- Sets the trip torque of a coupling by moving one end of a disc-spring nest. A fitter turns it on the machine, reads the torque and locks it.
- Runs on an M70 × 2 male thread and carries up to 5.6 kN.
- Heights from its lower face, at the 300 Nm setting: a fixed collar lies 0.6 mm below, a shoulder of 84 mm diameter at 16.25. These are its end stops.
- Springs: bore 75, outside 112, inner edge resting at height 11. On a trip they swing past flat, until the outer edge hangs 7° below the inner.
- A ring of 112.6 mm bore surrounds the springs. Its lower edge is at height 11.4, and at 9.4 on a trip.
- Scale positions: 200 to 350 Nm in steps of 25, at 50, 79, 109, 139, 170, 203 and 240°.
- The fitter has a hinged pin spanner, 90–155, with a 6 mm pin.
- 800 a year; keep it light.

The load is spread over a large thread, so aluminium will do: 7075-T6, turned and threaded, then anodised black.

The disc is 100 mm across and 11 mm high. A spigot of 74.4 mm diameter rises 4.5 mm above it to centre the springs, and its end meets the shoulder. The spring seat falls away at 9° towards the rim, which clears the 7° that the springs need when they pass flat.

To lock it I slit the nut at one place, 1.5 mm wide, and pull the slit together with an M4 screw, which pinches the thread. The screw lies 42.5 mm off the axis, outside the thread, and its counterbore opens to the rim so that a key reaches it.

Four radial holes of 6.2 mm take the spanner's pin. Seven ticks, 0.4 mm deep, are cut at the lower edge, next to the fixed collar.

The part in CadQuery (millimetres):

```python
"""Adjusting nut."""

import math
import cadquery as cq

EDGE = 0.5  # chamfer of turned edges
SPRING_BORE = 75
SPRING_PLAY = 0.6
RELIEF = math.tan(math.radians(9))  # the spring seat falls away, so the springs can pass flat
NUT_D, NUT_H = 100, 11
THREAD_D = 70
NUT_SPIGOT_H = 4.5  # centres the springs
LOCK_D = 4
LOCK_Y, LOCK_Z, LOCK_SEAT, LOCK_CLEAR, LOCK_CBORE, NUT_SLIT = 42.5, 4.5, 10, 4.5, 7.5, 1.5
SPANNER_ANGLES, SPANNER_D, SPANNER_DEPTH = (22, 90, 158, 226), 6.2, 5  # for a hinged pin spanner 90 to 155 with a 6 mm pin
TICK_W, TICK_DEPTH, TICK_L = 1.5, 0.4, 2.5
TICK_ANGLES = (50, 79, 109, 139, 170, 203, 240)  # 200 to 350 Nm in steps of 25, spaced by the springs' curve
THROUGH = 120  # length of a cut that goes right through


def polar(radius, angle):
    return radius * math.cos(math.radians(angle)), radius * math.sin(math.radians(angle))


def nut_section():
    rim, bore, spigot, top = NUT_D / 2, THREAD_D / 2, (SPRING_BORE - SPRING_PLAY) / 2, NUT_H + NUT_SPIGOT_H
    return cq.Workplane("XZ").polyline([
        (bore, 0), (rim - EDGE, 0), (rim, EDGE),
        (rim, NUT_H - (rim - SPRING_BORE / 2) * RELIEF), (spigot, NUT_H + SPRING_PLAY / 2 * RELIEF),
        (spigot, top - EDGE), (spigot - EDGE, top), (bore, top),
    ]).close()


def clamp_cut(y, z, seat, thread, clear, cbore, slit):
    """A slit toward -y and the screw's hole across it: counterbore at +x, thread at -x."""
    across = cq.Workplane("YZ", origin=(0, -y, z))
    return (
        across.circle(thread / 2).extrude(THROUGH / 2, both=True)
        .union(across.circle(clear / 2).extrude(THROUGH))
        .union(across.workplane(offset=seat).circle(cbore / 2).extrude(THROUGH))
        .union(cq.Workplane(origin=(0, -THROUGH / 2, 0)).box(slit, THROUGH, THROUGH))
    )


nut = nut_section().revolve(360, (0, 0), (0, 1))
nut = nut.cut(clamp_cut(LOCK_Y, LOCK_Z, LOCK_SEAT, LOCK_D, LOCK_CLEAR, LOCK_CBORE, NUT_SLIT))
nut = nut.cut(  # the counterbore is open to the rim
    cq.Workplane(origin=(LOCK_SEAT, -LOCK_Y - LOCK_CBORE, LOCK_Z))
    .box(NUT_D, LOCK_CBORE, LOCK_CBORE, centered=(False, False, True))
)

spanner_hole = (
    cq.Workplane("YZ", origin=(NUT_D / 2 - SPANNER_DEPTH, 0, LOCK_Z))
    .circle(SPANNER_D / 2)
    .extrude(2 * SPANNER_DEPTH)
)
for angle in SPANNER_ANGLES:
    nut = nut.cut(spanner_hole.rotate((0, 0, 0), (0, 0, 1), angle))

nut = nut.cut(
    cq.Workplane("XY")
    .pushPoints([polar(NUT_D / 2 + TICK_W / 2 - TICK_DEPTH, a) for a in TICK_ANGLES])
    .circle(TICK_W / 2)
    .extrude(TICK_L)
)

result = nut
```
